- Ties together the two sides of a crane lifter's folding arm and carries its rubber buffer.
- Distances run along the arm from the lifter's spindle.
- Up to 432 mm the sides are 50 mm apart inside; beyond that they are 61 mm apart. They are 10 mm plates, and up to 468 mm their lower edges are level with this part's underside. From there they curve down toward the post's foot.
- A post crosses the arm with its near face at 520 mm. It must stay removable.
- The buffer, 40 mm in diameter, hangs below at 250 mm on an M8 stud. A round nut of 40 mm holds it from above.
- If the arm drops hard, a fixed block 46 mm wide, from 204 to 224 mm, must stop it from below.
- Bending at 303 mm: 1160 N m, with the underside in tension. The sides are 40 mm high there.
- 120 a year, coated with the arm.

This plate closes the underside of the arm, where the pull puts it in tension. With 6 mm of S355 between the two 40 mm high sides, the lower edge sees about 105 MPa under 1160 N m.

It is laser-cut to two widths, 50 mm and then 61 mm from 432 mm on. Each part fills the gap between its sides and can be welded along both edges. The plate starts at 204 mm, so it covers the whole length of the fixed block, and its flat underside is the stop. It ends at 519 mm, 1 mm short of the post, which can still slide out.

The only hole is 9 mm, at 250 mm, for the buffer's M8 stud. The nut above it has 5 mm of room on each side. The plate needs no bends or machining and is powder-coated with the arm.

The model, in build123d:

```python
"""Web. The origin is the buffer's hole, 250 mm from the spindle, on the underside; y runs toward the post."""

from build123d import *

CLEARANCE = {3: 3.4, 4: 4.5, 5: 5.5, 6: 6.6, 8: 9, 10: 11}      # holes for screws, ISO 273 medium
PLATE = 10
ARM_IN = 70                              # over the outer faces of the sides, up to HEAD_Y
WEB_T = 6
WEB_FROM = 204
HEAD_Y = 432
POST_W = 60
POST_D = 40
POST_PLAY = 0.5
POST_Y = 540
HEAD_IN = POST_W / 2 + POST_PLAY
KNOB_Y = 250


def outline(corners, origin=(0, 0), plane=Plane.XY):
    """A face through corners (u, v) or (u, v, radius), drawn about origin."""
    with BuildSketch(plane) as face:
        points = [(c[0] - origin[0], c[1] - origin[1]) for c in corners]
        Polygon(*points, align=None)
        for point, corner in zip(points, corners):
            if len(corner) > 2:
                fillet(face.vertices().sort_by_distance((*point, 0))[0], corner[2])
    return face.sketch


narrow, end = ARM_IN / 2 - PLATE, POST_Y - POST_D / 2 - 1
half = [(narrow, WEB_FROM), (narrow, HEAD_Y), (HEAD_IN, HEAD_Y), (HEAD_IN, end)]
with BuildPart() as web:
    extrude(outline(half + [(-x, y) for x, y in reversed(half)], (0, KNOB_Y)), WEB_T)
    Hole(CLEARANCE[8] / 2)

result = web.part
```
